- Carries two battery packs on top of a spraying drone's plastic tank, and leads hoses and a cable up behind it.
- Datum: on top of the tank's flat deck, midway across it and midway along the packs, +y to the rear. The deck is about 268 mm wide and runs from y = -110 to 128.
- Packs: 100 x 200 mm, 2.5 kg each, centred at x = ±53.
- Two straps, 20 x 2 mm, cross under the plate at y = 0 and 62, in channels in the deck, and rise beside the packs' outer sides.
- M4 threads in the deck at (±118, -92) and (±90, 110). The moulding scatters by 1%. Washers are 15 mm across. On the rear two screws, 15 mm posts take the upper washers' place and stop the packs from sliding back.
- Behind the tank, at y = 180, three 6 mm hoses rise at x = -78, -66 and -54, and a 7 mm cable at x = 26. The cable must lift out with its plug on.
- Wet. 500 a year.

The deck supports the packs, so the plate mainly spreads the straps' pull. Laser-cut 2 mm 6061-T6, anodised, is stiff enough for that.

It is 264 mm wide. Four slots of 28 x 5 mm, centred at x = ±105, let the straps up close beside the packs. Under the packs, fourteen slots of 80 x 18 mm take out about 104 g and leave 8 mm webs; the plate ends near 255 g.

The screw holes are 7.5 mm for M4. That gives 1.75 mm of play each way, while a 1% error at the farthest screw, 150 mm out, is 1.5 mm. The 15 mm washers still cover the holes.

A tail runs back to y = 190 as a guide. It has three 8 mm eyes for the hoses, each with room for a grommet. The cable's 9 mm eye is open to the rear edge, so the cable comes out sideways without its plug passing through.

The part in CadQuery (millimetres):

```python
"""Battery plate."""

import cadquery as cq

LOOM_AT = (26, 86)  # the socket, high above the plate, for the cable (the loom); only its x counts here
LOOM_D = 7
THIN_PLATE_T = 2
BATTERY = (100, 200, 56)
BATTERY_X = 53
STRAP_Y = (0, 62)
STRAP_W = 20
STRAP_T = 2
BATTERY_PLATE_SCREWS = [(118, -92), (-118, -92)]
BATTERY_STOPS = [(90, 110), (-90, 110)]  # posts on the plate's rear screws
FLOAT_HOLE = 7.5  # for an M4 screw into the tank, whose sizes scatter by 1%
GUIDE_Y = 180  # the eyes that lead the hoses and the loom up behind the tank
HOSE_X = (-78, -66, -54)
GUIDE_WALL = 1  # a grommet's
HOSE_D = 6

DECK_SCREWS = BATTERY_PLATE_SCREWS + BATTERY_STOPS
STRAP_X = BATTERY_X + BATTERY[0] / 2

left, right, rear = HOSE_X[0] - 12, LOOM_AT[0] + 14, GUIDE_Y + 10
thickness = THIN_PLATE_T

plate = (
    cq.Workplane("XY")
    .polyline([(132, -92), (132, 128), (right, 128), (right, rear), (left, rear), (left, 128), (-132, 128), (-132, -92), (-112, -112), (112, -112)])
    .close()
    .extrude(thickness)
    .edges("|Z")
    .fillet(6)
)

plate = (
    plate
    .pushPoints([(side * (STRAP_X + STRAP_T), y) for side in (1, -1) for y in STRAP_Y])
    .slot2D(STRAP_W + 8, 2 * STRAP_T + 1, 90)
    .cutBlind(thickness)
    .pushPoints([(x, 26 * i) for x in (BATTERY_X, -BATTERY_X) for i in range(-3, 4)])
    .slot2D(80, 18)
    .cutBlind(thickness)
    .pushPoints([((left + right) / 2, 146)])
    .slot2D(right - left - 20, 36)
    .cutBlind(thickness)
    .pushPoints([(x, GUIDE_Y) for x in HOSE_X])
    .circle(HOSE_D / 2 + GUIDE_WALL)
    .cutBlind(thickness)
)

# open to the edge, so that the loom lifts out with its plug on
plate = (
    plate
    .pushPoints([(LOOM_AT[0], GUIDE_Y)])
    .circle(LOOM_D / 2 + GUIDE_WALL)
    .cutBlind(thickness)
    .pushPoints([(LOOM_AT[0], GUIDE_Y + 6)])
    .rect(LOOM_D + 0.5, 12)
    .cutBlind(thickness)
)

plate = plate.pushPoints(DECK_SCREWS).circle(FLOAT_HOLE / 2).cutBlind(thickness)

result = plate
```
